- Forked wrist of an arm: rolls on the forearm and carries the hand on a cross axis.
- Datum: the cross axis; distances run back along the forearm.
- Roll bearing: 80 mm bore, 96 to 88, held from behind by a clamp with M3 screws on a 69 mm circle. Seal: 85 mm bore, 86 to 81. A fixed skirt of 98.6 mm bore ends at 72.
- Roll shaft: 10 mm hexagon on the centre line, from 76 to 50; 45 N·m peak.
- Pitch motor: 31 mm diameter, face at 76, 21.5 mm off centre, four M3 screws on a 26 mm circle. Its pinion shaft runs in two needle bearings, 16 mm outside and 10 mm long.
- Hand and gear housings need 60 mm between the arms, back to 46.
- Two bearing covers with 67 mm spigots and 80 mm discs seat 42 mm either side of centre; eight M3 screws each, on a 73.4 mm circle, pass through the arms into the housings between them.
- A 3.5 mm and a 1.5 mm cable pass from the motor's side to the outside of one arm. A cable cover on each side takes an M3 screw at 66.5.
- Outdoors; 10 kg load, 215 mm ahead.
- 20 a year.

Seal land, bearing seat and both cover bores must agree in place, so the yoke is one piece, turned and milled from 7075, with the roll shaft's hexagon broached. Hard anodising gives the lip seal a surface that wears slowly.

The floor between roll drive and hand is 30 mm thick. It holds both needle bearings in line in one bore, and 26 mm of the roll shaft's hexagon. At 45 N·m that hexagon presses its flats with roughly 140 MPa, which 7075 bears easily.

A pocket behind the floor takes the pitch motor beside the roll shaft. It leaves room for only five screws on the bearing clamp's circle; the sixth place falls in the motor's bay.

The arms are 12 mm thick. Bending from the load is only a few MPa, so bores and screws set their size. Their ends are rounded at 40 mm radius about the cross axis.

The cables go through a 12 mm duct in the floor and out by a slot in one side pad. The pads stand 6 mm above the arms, level with the outside of the bearing covers.

The model, in CadQuery:

```python
"""Wrist yoke. X is the cross axis, and Z runs along the forearm toward the hand: the brief's distances back are negative here."""

from math import acos, atan2, cos, degrees, hypot, radians, sin
import cadquery as cq

PITCH = {2: 0.4, 2.5: 0.45, 3: 0.5, 4: 0.7, 5: 0.8, 6: 1, 8: 1.25}
CLEAR = {2: 2.4, 2.5: 2.9, 3: 3.4, 4: 4.5, 5: 5.5, 6: 6.6, 8: 9}
LEAD = 0.5  # lead-in chamfer
RING_FIT = 0.03
GROMMET_LONG = 4
BAY_CORNER = 8.5
GLUE = 0.1
ROLL_BEARING = (80, 96, 8)
ROLL_BEARING_AT = -96
ROLL_SEAL = (85, 95, 5)
ROLL_HEX = 10
CLAMP_CIRCLE = 34.5
YOKE_POCKET_R = 29
YOKE_R, YOKE_BACK, YOKE_FLOOR, YOKE_GAP, YOKE_SIDE, YOKE_PAD, YOKE_STEP, YOKE_DRUM, YOKE_NECK = 49, -80.5, -46, 30, 42, 48, -38.5, 40, 30
YOKE_BORE, YOKE_WINDOW, YOKE_DUCT, YOKE_DUCT_AT = 67, (-61.5, -47.5), 12, -22
PITCH_OFFSET = 21.5
PITCH_MOTOR_AT = -76
PITCH_MOTOR = (31, 100)
PITCH_MOTOR_SCREWS = [(13 * cos(radians(a)), 13 * sin(radians(a))) for a in (90, 150, 210, 270)]
NEEDLE_SEAT = 15.97
YOKE_CORNER = 5.25
WRIST_COVER_CIRCLE = 36.7
STRIP_SCREWS = (-66.5, 7.5)
STRIP_CHANNEL = (8, 4.7)


def polar(r, angle):
    return r * cos(radians(angle)), r * sin(radians(angle))


def ring_of(r, count=8, first=22.5):
    return [polar(r, first + 360 * k / count) for k in range(count)]


def level(z, way=1):
    """A workplane at height z that looks up, or down for way = -1; points on it keep their x."""
    return cq.Workplane(cq.Plane((0, 0, z), (1, 0, 0), (0, 0, way)))


def side_x(x):
    """A workplane across X that looks away from the origin; its first axis is Y."""
    return cq.Workplane(cq.Plane((x, 0, 0), (0, 1, 0), (1 if x > 0 else -1, 0, 0)))


def chamfered(profile):
    """The corners of a profile; a third number breaks that corner by so much."""
    points = []
    for before, corner, after in zip(profile[-1:] + profile, profile, profile[1:] + profile[:1]):
        if len(corner) == 2:
            points.append(corner)
            continue
        for other in (before, after):
            share = corner[2] / hypot(other[0] - corner[0], other[1] - corner[1])
            points.append((corner[0] + (other[0] - corner[0]) * share, corner[1] + (other[1] - corner[1]) * share))
    return points


def tapped(body, plane, points, d, depth):
    """Blind threads, drilled two pitches deeper."""
    body = body.copyWorkplane(plane).pushPoints(points).hole(d, depth)
    return body.copyWorkplane(plane).pushPoints(points).hole(d - PITCH[d], depth + 2 * PITCH[d])


def tangent_point(r, x, y, way):
    """Where a line from (x, y) touches the circle r about the origin, ahead of it (way = 1) or behind."""
    return polar(r, degrees(atan2(y, x) + way * acos(r / hypot(x, y))))


def hexagon(across, plane, depth, turn=0):
    corners = ring_of(across / 2 / cos(radians(30)), 6, turn)
    return plane.polyline(corners).close().extrude(depth)


ROLL_BEARING_FRONT = ROLL_BEARING_AT + ROLL_BEARING[2]
CLAMP_SCREWS = [polar(CLAMP_CIRCLE, 60 * k) for k in range(1, 6)]
NECK_R, NECK_BACK = (ROLL_BEARING[0] + RING_FIT) / 2, ROLL_BEARING_AT + 0.2
YOKE_BLANK_R = 58.5
YOKE = [
    (0, NECK_BACK), (NECK_R, NECK_BACK, LEAD), (NECK_R, ROLL_BEARING_FRONT), (ROLL_SEAL[0] / 2, ROLL_BEARING_FRONT, LEAD), (ROLL_SEAL[0] / 2, YOKE_BACK), (YOKE_R, YOKE_BACK, LEAD),
    (YOKE_R, YOKE_FLOOR), (YOKE_BLANK_R, YOKE_FLOOR + 2 * (YOKE_BLANK_R - YOKE_R)), (YOKE_BLANK_R, YOKE_DRUM + 1), (0, YOKE_DRUM + 1),
]


def yoke_pocket():
    """Room for the roll shaft, the pitch motor and the hand's cable."""
    depth = PITCH_MOTOR_AT - NECK_BACK
    shaft = level(NECK_BACK).circle(YOKE_POCKET_R).extrude(depth)
    motor = level(NECK_BACK).center(PITCH_OFFSET, 0).circle(PITCH_MOTOR[0] / 2 + 0.5).extrude(depth)
    return shaft.union(motor)


ty, tz = tangent_point(YOKE_DRUM, YOKE_NECK, YOKE_FLOOR, 1)
wide = YOKE_BLANK_R + 1

side = (
    cq.Workplane("YZ")
    .workplane(offset=-wide)
    .moveTo(wide, NECK_BACK)
    .lineTo(wide, YOKE_FLOOR)
    .lineTo(YOKE_NECK, YOKE_FLOOR)
    .lineTo(ty, tz)
    .threePointArc((0, YOKE_DRUM), (-ty, tz))
    .lineTo(-YOKE_NECK, YOKE_FLOOR)
    .lineTo(-wide, YOKE_FLOOR)
    .lineTo(-wide, NECK_BACK)
    .close()
    .extrude(2 * wide)
    .edges(cq.selectors.BoxSelector((-1, -YOKE_NECK - 1, YOKE_FLOOR - 1), (1, YOKE_NECK + 1, YOKE_FLOOR + 1)))
    .fillet(BAY_CORNER)
)

half = [(YOKE_PAD, NECK_BACK), (YOKE_PAD, YOKE_STEP), (YOKE_SIDE, YOKE_STEP), (YOKE_SIDE, wide), (YOKE_GAP, wide), (YOKE_GAP, YOKE_FLOOR)]
top = (
    cq.Workplane("XZ")
    .workplane(offset=-wide)
    .polyline(half + [(-x, z) for x, z in half[::-1]])
    .close()
    .extrude(2 * wide)
    .edges(cq.selectors.BoxSelector((-YOKE_GAP - 1, -1, YOKE_FLOOR - 1), (YOKE_GAP + 1, 1, YOKE_FLOOR + 1)))
    .fillet(YOKE_CORNER)
)

part = (
    cq.Workplane("XZ")
    .polyline(chamfered(YOKE))
    .close()
    .revolve(360, (0, 0, 0), (0, 1, 0))
    .intersect(side)
    .intersect(top)
    .cut(yoke_pocket())
)

seat = level(PITCH_MOTOR_AT, -1)
part = (
    part.copyWorkplane(seat)
    .pushPoints([(PITCH_OFFSET, 0)])
    .cskHole(NEEDLE_SEAT, NEEDLE_SEAT + 2 * LEAD, 90, YOKE_FLOOR - PITCH_MOTOR_AT + 6)
    .copyWorkplane(seat)
    .pushPoints([(PITCH_OFFSET + x, y) for x, y in PITCH_MOTOR_SCREWS])
    .hole(CLEAR[3], YOKE_FLOOR - PITCH_MOTOR_AT)
    .copyWorkplane(seat)
    .pushPoints([(YOKE_DUCT_AT, 0)])
    .hole(YOKE_DUCT, YOKE_WINDOW[1] - PITCH_MOTOR_AT - 2)
    .cut(hexagon(ROLL_HEX, level(PITCH_MOTOR_AT), YOKE_FLOOR - PITCH_MOTOR_AT, turn=30))
    .copyWorkplane(level(YOKE_FLOOR))
    .pushPoints([(0, 0)])
    .hole(YOKE_DUCT, GROMMET_LONG)  # a plug closes the hexagon's corners
)
part = tapped(part, level(NECK_BACK, -1), CLAMP_SCREWS, 3, 8)

for way in (1, -1):
    part = (
        part.copyWorkplane(side_x(way * YOKE_PAD))
        .pushPoints([(0, 0)])
        .hole(2 * (YOKE_DRUM + GLUE), YOKE_PAD - YOKE_SIDE)  # room in the pad for the bearing cover's disc
        .copyWorkplane(side_x(way * YOKE_SIDE))
        .pushPoints([(0, 0)])
        .cskHole(YOKE_BORE, YOKE_BORE + 2 * LEAD, 90, YOKE_SIDE)
        .copyWorkplane(side_x(way * YOKE_SIDE))
        .pushPoints(ring_of(WRIST_COVER_CIRCLE))
        .hole(CLEAR[3], YOKE_SIDE - YOKE_GAP)
    )
    part = tapped(part, side_x(way * YOKE_PAD), [(0, way * STRIP_SCREWS[0])], 3, 6)

# the hand's cable comes out here
window = (
    side_x(-YOKE_PAD)
    .center(0, -sum(YOKE_WINDOW) / 2)
    .slot2D(YOKE_WINDOW[1] - YOKE_WINDOW[0], STRIP_CHANNEL[0], 90)
    .extrude(YOKE_DUCT / 4 - YOKE_DUCT_AT - YOKE_PAD)
)
part = part.cut(window)

result = part
```
